- Holds the wires of a radiator's discharge grille at their spacing, and spreads a push on one wire over its neighbours.
- Five upright bars cross each grille: 1,500 a year. One pattern should serve all five.
- Wires: 31, level, 5 mm in diameter, at 38 mm pitch. The lowest is the datum. The bars may not stand out in front of them.
- The two outer bars also hold the grille to its sheet steel sides. These have holes for M5 screws 198, 583 and 968 mm above the lowest wire, 8 mm behind the wires' axes. The screws come in from the side; once the grille is mounted, a nut behind them is out of reach.
- Room: from 19 mm below the lowest wire to 1,173 mm above it.
- 9 m³/s of warm air blows out between the bars, which should block little of it. Rain comes in from outside.

The bar is a strip of 3 mm S235, 16 mm wide and 1,176 mm long, and stands on edge to the air. Five of them block only 5 × 3 = 15 mm of the grille's width. On edge, the strip is also (16 / 3)² = 28 times as stiff against a push from the front as it would be lying flat.

Its front edge has 31 half-round notches, 5 mm in diameter at 38 mm pitch. Each wire lies half sunk in its notch, so the notches set the spacing for resistance welding, and the bar's edge stays 2.5 mm behind the front of the wires. The laser cuts them together with the outline.

Three M5 threads go through the 3 mm thickness, almost four turns each, and save the nuts. Only the outer bars use them, but with the holes in all five there is a single part to make. The bars are powder coated once the wires are welded on. The six threads of the outer bars are plugged for this, as powder in them would jam the screws.

The part in build123d (millimetres):

```python
"""Grille bar.

The origin is the bar's middle, 583 mm above the lowest wire and 8 mm behind the wires' axes; x points to the front and z up.
WIRE_Z0 and BAR_Z are heights above the machine's underside.
"""

from build123d import *

WIRE_D, WIRE_Z0, WIRE_PITCH, WIRES = 5, 859, 38, 31
BAR_W = 16
BAR_T = 3
BAR_L = 1176
BAR_Z = 1442
BAR_HOLES = (-385, 0, 385)
ADD = Mode.ADD
CUT = Mode.SUBTRACT
ALONG = {"X": (1, 0, 0), "Y": (0, 1, 0), "Z": (0, 0, 1)}


def across(axis, at):
    return {"X": Plane.YZ.offset(at), "Y": Plane.XZ.offset(-at), "Z": Plane.XY.offset(at)}[axis]


def push(sketch, axis, start, end, mode=ADD):
    """Extrudes a section along an axis."""
    extrude(across(axis, min(start, end)) * sketch, amount=abs(end - start), dir=ALONG[axis], mode=mode)


def pads(axis, start, end, size, places, radius=0, mode=ADD):
    """Like rectangles about their middles, extruded."""
    with BuildSketch(mode=Mode.PRIVATE) as sketch:
        with Locations(*places):
            RectangleRounded(*size, radius) if radius else Rectangle(*size)
    push(sketch.sketch, axis, start, end, mode)


def boss(axis, start, end, diameter, places=((0, 0),), bore=0, mode=ADD):
    with BuildSketch(mode=Mode.PRIVATE) as sketch:
        with Locations(*places):
            Circle(diameter / 2)
            if bore:
                Circle(bore / 2, mode=CUT)
    push(sketch.sketch, axis, start, end, mode)


def holes(axis, start, end, diameter, places=((0, 0),)):
    boss(axis, start, end, diameter, places, mode=CUT)


with BuildPart() as bar:
    pads("Z", -BAR_L / 2, BAR_L / 2, (BAR_W, BAR_T), [(0, 0)])
    holes("Y", -BAR_T, BAR_T, WIRE_D, [(BAR_W / 2, WIRE_Z0 - BAR_Z + k * WIRE_PITCH) for k in range(WIRES)])
    holes("Y", -BAR_T, BAR_T, 5, [(0, z) for z in BAR_HOLES])  # M5

result = bar.part
```
